Each of the two bores in a small air cylinder body needs a plug at its rear end, 12,000 a year in all. The plug sits in a 13 mm seat that narrows at 30° to 12.6 mm, starting 7.7 mm inside the body's end face, and a 13 mm DIN 472 retaining ring bears on it 2.4 mm inside that face. It carries a 10.5 x 1.5 mm O-ring, holds 0.7 MPa (1.05 MPa at proof), and must stay clear of a piston that rests 10.5 mm from the end face and comes 0.7 mm nearer at a hard stop.

Air presses the plug outward with 133 mm² x 1.05 = 139 N at proof, which is light enough for moulded acetal.

With the plug against the ring, its own 30° cone lies 0.2 mm short of the seat's, so the ring always finds its groove. The plug is 5.97 mm long, which leaves 2.1 mm to the piston, or 1.4 mm at a hard stop. The outside is 12.84 mm, and a 10.5 mm groove root squeezes the O-ring by 0.25 mm, or 17%.

A solid plug would sink as it cools, so a 7.4 mm pocket opens from the inner face and leaves a 2 mm floor. Taken as a disc resting on the ring at 5.4 mm radius, that floor sees 1.24 x 1.05 x (5.4 / 2)² = 9.5 MPa. The pocket has 1° of draft and a 0.8 mm radius at its floor. Slides form the O-ring groove.

CAD program (CadQuery, mm):

```python
"""Head cap. Shuts the rear of a bore, between the cone and the retaining ring.

z = 0 is the face on the ring, 2.4 mm inside the body's end face; z points into the bore.
"""

from math import radians, tan
import cadquery as cq

SEAL_LEAD = 30  # degrees, wherever a seal is pushed past an edge
BORE_D = 12
SEAT_D = 13
REAR_SEAT_DEPTH = 7.7
RING_DEPTH = 2.4
DRAFT = 1
CAP_PLAY = 0.16
STEP_L = (SEAT_D - BORE_D) / 2 / tan(radians(SEAL_LEAD))  # the cone drawn on to 12 mm; the body's own ends at 12.6 mm
ORING_BORE = 10.5
ORING_GROOVE_W = 2
CAP_FLOOR, CAP_POCKET_D, CAP_POCKET_R, CAP_GROOVE_AT = 2, 7.4, 0.8, 1.8
CLOSURE_PLAY = 0.2  # off the cone, so that the retaining ring always finds its groove; air holds the cap on the ring
CAP_L = REAR_SEAT_DEPTH + STEP_L - RING_DEPTH - CLOSURE_PLAY


def round_piece(points):
    """A round piece, from the (diameter, z) corners of half its section."""
    return (
        cq.Workplane("XZ")
        .polyline([(d / 2, z) for d, z in points])
        .close()
        .revolve(360, (0, 0), (0, 1))
    )


def lead_length(wide, narrow):
    """The length of a seal's lead-in between two diameters."""
    return (wide - narrow) / 2 / tan(radians(SEAL_LEAD))


def ring_groove(root_d, at, width):
    return round_piece([(root_d, at), (SEAT_D, at), (SEAT_D, at + width), (root_d, at + width)])


def on_step(d):
    """How far along the cone between seat and bore it has narrowed to d."""
    return lead_length(SEAT_D, d)


d = SEAT_D - CAP_PLAY
floor_d = CAP_POCKET_D - 2 * (CAP_L - CAP_FLOOR) * tan(radians(DRAFT))
pocket = round_piece([(0, CAP_FLOOR), (floor_d, CAP_FLOOR), (CAP_POCKET_D, CAP_L), (0, CAP_L)])

result = (
    round_piece([(0, 0), (d, 0), (d, CAP_L - STEP_L + on_step(d)), (BORE_D, CAP_L), (0, CAP_L)])
    .cut(ring_groove(ORING_BORE, CAP_GROOVE_AT, ORING_GROOVE_W))
    .cut(pocket)
    .edges(cq.selectors.NearestToPointSelector((0, 0, CAP_FLOOR)))
    .fillet(CAP_POCKET_R)
)
```
